- Shows the usual triangular electrical warning on each of the four entrances of an unmanned outdoor substation.
- On two doors it lies on a flat steel field, sunk 2 mm behind the door's skin and 650 mm wide. A name plate begins 210 mm above the field's lower edge; the sign goes below it.
- On two gates it lies across the front lips of louvre blades. The lips are 11 mm high at a pitch of 57.7 mm. There is 232 mm between the rail below and the name plate above.
- It carries only its own weight.
- People brush past it and can touch its edge.
- Rain and sun, -45 to +40 °C.
- 240 a year.

The gates decide how this sign is held: it has only narrow lips behind it, so it must be light and stiff enough to bridge them. Aluminium sheet of 1 mm weighs about 50 g (189 cm² x 0.1 cm x 2.7 g/cm³), which adhesive on the lips holds without holes. It does not rust where the paint is scratched.

The triangle has sides of 210 mm before its corners are rounded to 10 mm, and is then 172 mm high. That fits below the name plate on a door and always reaches at least two lips on a gate. On a door its face stays 1 mm behind the skin, out of the way of knocks.

Laser cutting suits 240 a year, since it needs no die. The cut edge is broken by 0.25 mm on both faces because hands meet it, and the sign is then painted in a warning yellow. Yellow alone does not warn of electricity, so a black lightning flash 80 mm high and a black border 13 mm wide are printed on its front in weatherproof ink before it is put up. The border leaves a yellow triangle 143 mm high, which has room for the flash.

CAD program (FreeCAD, mm):

```python
"""Warning sign."""

import math

import FreeCAD as App
import Part
from FreeCAD import Vector

EDGE_BREAK = 0.25  # on the cut edges that a hand meets
SIGN_T = 1
TRIANGLE_SIDE = 210


def warning_sign_blank():
    height = TRIANGLE_SIDE * math.sqrt(3) / 2
    outline = Part.makePolygon([
        Vector(-TRIANGLE_SIDE / 2, 0, 0),
        Vector(TRIANGLE_SIDE / 2, 0, 0),
        Vector(0, 0, height),
        Vector(-TRIANGLE_SIDE / 2, 0, 0),
    ])
    piece = Part.Face(outline).extrude(Vector(0, -SIGN_T, 0))
    # the corner edges run through the thickness
    corners = [e for e in piece.Edges if abs(e.CenterOfMass.y + SIGN_T / 2) < 0.01]
    return piece.makeFillet(10, corners)


blank = warning_sign_blank()

# the rims of the front and back faces
rims = [e for e in blank.Edges if abs(e.CenterOfMass.y + SIGN_T / 2) > SIGN_T / 4]
result = blank.makeChamfer(EDGE_BREAK, rims)
# once painted, the front (y = -SIGN_T) is printed with a black flash and border

Part.show(result)
```
